An outrigger leg turns on a 25 mm steel pin between two fixed cheeks. The part wanted is the leg's hub, which holds the bearings and joins them to the leg.

Requirements, measured from the hub's middle:
- The cheeks' inner faces lie 38 mm to each side.
- Two leg plates, each 8 mm thick, have inner faces 25 mm to each side. The hub is welded into a 44.3 mm hole in each.
- A bronze bush, 30 mm outside and 25 mm long, is pressed in flush from each end.
- The hinge carries up to 60 kN while it stands still or swings slowly through 105°.
- The bushes must be greased from outside with an M6 nipple.
- The machine stands in wet concrete dust.
- Yearly need: 600.

Welding and bearing fits pull against each other here, because weld heat distorts a bore. The hub is therefore turned from thick S355 tube, which welds well, and its bore is finished in line after the leg is welded.

It is 74 mm long, which leaves 1 mm to each cheek. It stands 4 mm proud of each leg plate, as a ledge for the weld. The outside is 44 mm and the bore 30 mm, so the wall is 7 mm.

The two bushes take 50 mm of the length. The 24 mm between them stays open as a grease chamber. A single radial M6 hole at mid-length feeds it, and grease leaves through both bushes, carrying dust out. Pressure on the bushes is 60,000/(2 × 25 × 25) = 48 MPa.

A 1 mm chamfer at each end of the bore guides the bushes in.

The model, in CadQuery:

```python
"""Leg boss. One end stands on z = 0, so the hub's middle is at z = 37."""

import cadquery as cq

LEAD_IN = 1
NIPPLE_THREAD = 6
CHEEK_GAP = 38
LEG_W = 2 * CHEEK_GAP - 2
LEG_BUSH = 30
LEG_BOSS = 44


def ring(outside, bore, length, lead_in=0):
    """A sleeve or washer that stands on z = 0."""
    piece = cq.Workplane("XY").circle(outside / 2).circle(bore / 2).extrude(length)
    if lead_in:
        piece = piece.edges("%CIRCLE").edges(cq.selectors.RadiusNthSelector(0)).chamfer(lead_in)
    return piece


outside = LEG_BOSS
bore = LEG_BUSH
length = LEG_W

nipple_hole = (
    cq.Workplane("YZ", origin=(0, 0, length / 2))
    .circle(NIPPLE_THREAD / 2)
    .extrude(-outside)
)
boss = ring(outside, bore, length, LEAD_IN).cut(nipple_hole)

result = boss
```
